- Job: the track under a 400 mm rail on which two cargo carriages slide by hand and latch.
- Datum: centre of the rail's underside, which is 25 mm wide.
- The carriages fit the MIL-STD-1913 accessory-rail profile: 21.2 mm over 45° flanks, cross slots 5.2 mm wide and 3 mm deep at 10 mm pitch. The track's underside lies 9.5 mm below the rail.
- Latch teeth are 22 mm wide and enter the slots by 2.8 mm.
- A threaded bar in the rail takes M5 screws every 30 mm, from -180 to 180 mm. Their heads are 9.5 mm across and 2.75 mm high.
- Load: up to 1.5 kN square to each upper flank and 1.4 kN on one edge of the underside, over a carriage's 130 mm length.
- Dust and rain; no lubricant. Low mass.
- 900 a year.

The section is constant except for slots and holes, so I extrude it in 6061, saw it to 400 mm and mill the sliding faces and slots. Hard anodising gives the carriage a dry surface to run on.

The screws stand between slots. Their 10 mm counterbores go up to 3.5 mm below the rail, which leaves the heads 0.25 mm above the slot floors, out of the teeth's way. Each counterbore cuts through the land between two slots, but about 3.5 mm of land remains on either side at the slot's edge. The teeth are wider than the strip, so they still bear there.

A groove 5 mm wide and 3.1 mm deep along the top removes metal from the middle. The two bands beside it rest on the rail.

CAD program (CadQuery, mm):

```python
"""Notched strip, slots down. The centre of the rail's underside is at (0, 0, 119.5), and x runs along the rail."""

import cadquery as cq

CLEAR = {3: 3.4, 4: 4.3, 5: 5.3}
RAIL_L = 400
RAIL_W = 25
RAIL_Z = 132
RAIL_BOTTOM = RAIL_Z - RAIL_W / 2
STRIP_Z, NOTCH_W, NOTCH_DEPTH, NOTCH_PITCH = 110, 5.2, 3, 10
STRIP = [(7.85, STRIP_Z), (10.6, 112.75), (10.6, 113.3), (7.85, 116.05), (7.85, RAIL_BOTTOM)]
STRIP_SCREWS, STRIP_SEAT, STRIP_CBORE = range(-180, 181, 30), 116, 10
STRIP_SECTION = STRIP + [(2.5, RAIL_BOTTOM), (2.5, 116.4)]  # lightening groove


def both_sides(half):
    return half + [(-y, z) for y, z in reversed(half)]


screws = [(x, 0) for x in STRIP_SCREWS]

strip = (
    cq.Workplane("YZ", origin=(-RAIL_L / 2, 0, 0))
    .polyline(both_sides(STRIP_SECTION))
    .close()
    .extrude(RAIL_L)
    .edges(cq.selectors.BoxSelector((-1, -3, 116.2), (1, 3, 116.6)))
    .fillet(1)
)

strip = (
    strip.copyWorkplane(cq.Workplane("XY", origin=(0, 0, STRIP_Z)))
    .rarray(NOTCH_PITCH, 1, RAIL_L // NOTCH_PITCH, 1)
    .rect(NOTCH_W, RAIL_W)
    .cutBlind(NOTCH_DEPTH)
    .pushPoints(screws)
    .circle(CLEAR[5] / 2)
    .cutBlind(RAIL_BOTTOM - STRIP_Z)
    .pushPoints(screws)
    .circle(STRIP_CBORE / 2)
    .cutBlind(STRIP_SEAT - STRIP_Z)
)

result = strip
```
